In a terminal block, a screw stands on a fixed brass bar and lifts a threaded steel yoke that clamps a wire. Heights are in mm above the bar's top face, on the screw's axis.

- Yoke thread: M2.5 x 0.45. Its upper end travels between 1.6 and 5.0.
- The screw is pushed down a plastic bore, open at 14.5. A lip on one side narrows the bore to 4.15 between 8.4 and 8.9; above that it widens to 4.5 by 10.4, and below the lip it is 5.5 wide.
- Once past the lip, the screw must stay captive. Undone too far, it must come out of thread before it forces the lip, and find the thread again when turned back.
- Driver: 0.6 x 3.5 blade, up to 0.6 N m, giving 1,650 N on the tip.
- Dry or humid indoor air.
- Two per block, 4,000,000 a year.

Torque sets the material: 600 N mm in the thread's 1.95 mm core gives about 410 MPa of shear, so the screw is 23MnB4, hardened after forming. Cold heading and thread rolling suit the quantity, and zinc plating protects it in humid air.

The shank is 6.9 mm long, and its thread ends at 6.2 mm, above the yoke's highest position. Over it sits a collar of 4.4 mm diameter and 0.6 mm height. It is 0.25 mm wider than the neck, with rounded edges to snap past the lip. Its top rests at 7.5 mm, so it can rise 0.9 mm.

The tip has a plain pilot, 1.9 mm in diameter and 0.55 mm long. With its cone, it starts the full thread at 0.85 mm, so the screw leaves the yoke after rising 0.75 mm, before the collar touches. The pilot stays in the hole and guides it back.

The 3.7 mm head clears the neck and has a slot 0.7 mm wide and 0.9 mm deep.

The model, in CadQuery:

```python
"""Clamp screw."""

import cadquery as cq

THREAD = 2.5
SHANK = 6.9
COLLAR_D, COLLAR_H, HEAD_D = 4.4, 0.6, 3.7
HEAD_H, HEAD_TOP_D, SLOT_W, SLOT_DEPTH = 2.3, 3.6, 0.7, 0.9  # for a 0.6 x 3.5 blade
TIP_D, TIP_LENGTH = 1.9, 0.55  # a plain pilot: undone too far, the screw idles on it in the yoke before its collar meets the lip


def profile(corners):
    """A sketch from corners (x, y) or (x, y, radius)."""
    points = [c[:2] for c in corners]
    sketch = cq.Sketch().polygon(points + points[:1])
    for x, y, radius in (c for c in corners if len(c) == 3):
        sketch = sketch.vertices(cq.selectors.NearestToPointSelector((x, y, 0))).fillet(radius).reset()
    return sketch


def screw_outline(shank_d):
    """Half of the screw's section, from the tip to the top of the head."""
    collar, top = SHANK + COLLAR_H, SHANK + HEAD_H
    return [(0, 0), (TIP_D / 2, 0, 0.15), (TIP_D / 2, TIP_LENGTH), (shank_d / 2, TIP_LENGTH + (shank_d - TIP_D) / 2), (shank_d / 2, SHANK, 0.2),
            (COLLAR_D / 2, SHANK, 0.3), (COLLAR_D / 2, collar, 0.25), (HEAD_D / 2, collar, 0.05), (HEAD_TOP_D / 2, top, 0.3), (0, top)]


slot = cq.Workplane("XY", origin=(0, 0, SHANK + HEAD_H)).box(COLLAR_D, SLOT_W, 2 * SLOT_DEPTH)

screw = (
    cq.Workplane("XZ")
    .placeSketch(profile(screw_outline(THREAD)))
    .revolve(360, (0, 0, 0), (0, 1, 0))
    .cut(slot)
)

result = screw
```
